A car-front model needs a door mirror on each side; it only has to look right and survive a 2 N knock at its outer edge. We make 100 a year.

Take the side edge of the windscreen frame as datum, with heights from the lower stalk. Two stalks reach out from the frame, one 31 mm above the other. Each ends in a peg 2.5 mm wide, 2 mm high and 1.7 mm long, pointing to the rear, 9.5 mm outside the frame's edge. The stalk's flat back, 3 mm high, lies on the mirror's front for 8 mm or less around the peg.

Leave at least 5 mm between frame and mirror, and stay within 30 mm of the frame. The mirror may run from 5 mm below the lower stalk to 20 mm above the upper one. The frame beside it is 2 mm grey ABS, with a window of 160 × 101.5 mm cut out of it. The pegs must not stand out behind.

The frame's window leaves a grey ABS offcut that is large enough for both mirrors and matches in colour. So the mirror is a flat plate, laser-cut from that piece at no extra material cost. At 2 mm it is also thicker than the 1.7 mm pegs are long, so they don't stand out behind.

It is 17 × 45 mm with 1 mm corners, and its inner edge stands 6 mm off the frame. Two slots of 3 × 2.5 mm take the pegs with 0.5 mm play. They sit 5 mm from the plate's middle, toward the frame, so the stalks cover only a short strip. A flat plate with plain slots can be turned over, so one drawing gives left and right.

The lower slot leaves just 1.25 mm to the lower edge. The stalk, glued over the slot, laps only 0.25 mm of that strip, so the strip has to hold by itself. I accept that: if an upward knock of 2 N bears wholly on the middle of its 3 mm length, it bends with 2 × 3 / 4 = 1.5 N mm. Over 2 × 1.25² / 6 = 0.52 mm³ that is about 3 MPa, and ABS bears some 40 MPa.

The part in CadQuery (millimetres):

```python
"""Mirror, drawn for the right side as seen from the front.

The origin is the middle of the lower edge, on the rear face: 14.5 mm outside the frame's edge
and 2.5 mm below the lower stalk. MIRROR_Z and STALK_ZS are heights from the table.
"""

import cadquery as cq

BODY_W = 175
SHEET_T = 2  # frame and mirrors
SHEET_R = 1
PLAY = 0.5  # between cut or printed pieces, each of which strays by 0.2
MIRROR_W, MIRROR_H, MIRROR_GAP, MIRROR_Z = 17, 45, 6, 121.5
STALK_ZS = (124, 155)
PEG_L = 2.5
PEG_W = 2
PEG_PITCH = 13
STALK_X = BODY_W / 2 + MIRROR_GAP / 2
MIRROR_X = BODY_W / 2 + MIRROR_GAP + MIRROR_W / 2

mirror_plate = (
    cq.Workplane("XY")
    .box(MIRROR_W, MIRROR_H, SHEET_T, centered=(True, False, False))
    .edges("|Z")
    .fillet(SHEET_R)
    .pushPoints([(STALK_X + PEG_PITCH / 2 - MIRROR_X, z - MIRROR_Z) for z in STALK_ZS])
    .rect(PEG_L + PLAY, PEG_W + PLAY)  # for the stalks' pegs
    .cutBlind(SHEET_T)
)

result = mirror_plate
```
